A two-pole ring magnet of samarium-cobalt, 23 mm outside, 16 mm inside and 29 mm long, drives a turbomolecular pump at 48,000 rpm, and this part must keep it from bursting. Spin alone puts about 28 MPa of tension into the brittle magnet; its field has to pass outward to a winding, and a fixed wall of 27 mm bore surrounds it, which must never be touched although the spindle can shift sideways by 0.1 mm. We need 1,000 a year, for clean gas under vacuum, each fitted to the loose magnet before that is bonded to the spindle.

A brittle magnet survives tension only if something squeezes it first. This is a plain ring as long as the magnet, 29 mm, with a bore of 22.97 mm: 0.03 mm tight. I turn it from titanium grade 5 and grind the bore, because the squeeze depends on hundredths of a millimetre. Titanium is not magnetic; a sleeve of magnetic steel would short the field between the two poles.

The outside is 26 mm, which makes the wall 1.5 mm thick and leaves 0.5 mm to the fixed wall, five times the sideways shift. Even if the magnet did not yield at all, the fit would stretch the sleeve to about 114,000 × 0.03/23 = 149 MPa, and its own spin adds 4,430 × 62² = 17 MPa. The alloy yields above 800 MPa.

At 300 °C the bore grows by 0.0000086 × 280 × 23 = 0.055 mm, so the sleeve drops over the cold magnet without force.

The model, in CadQuery:

```python
"""Magnet sleeve."""

import cadquery as cq

MAGNET_SHRINK = 0.03
CAN_R = 15
CAN_T = 1.5
MAGNET_R = 11.5
MAGNET_H = 29

WAY_R = CAN_R - CAN_T

result = (
    cq.Workplane("XY")
    .circle(WAY_R - 0.5)
    .circle(MAGNET_R - MAGNET_SHRINK / 2)
    .extrude(MAGNET_H)
)
```
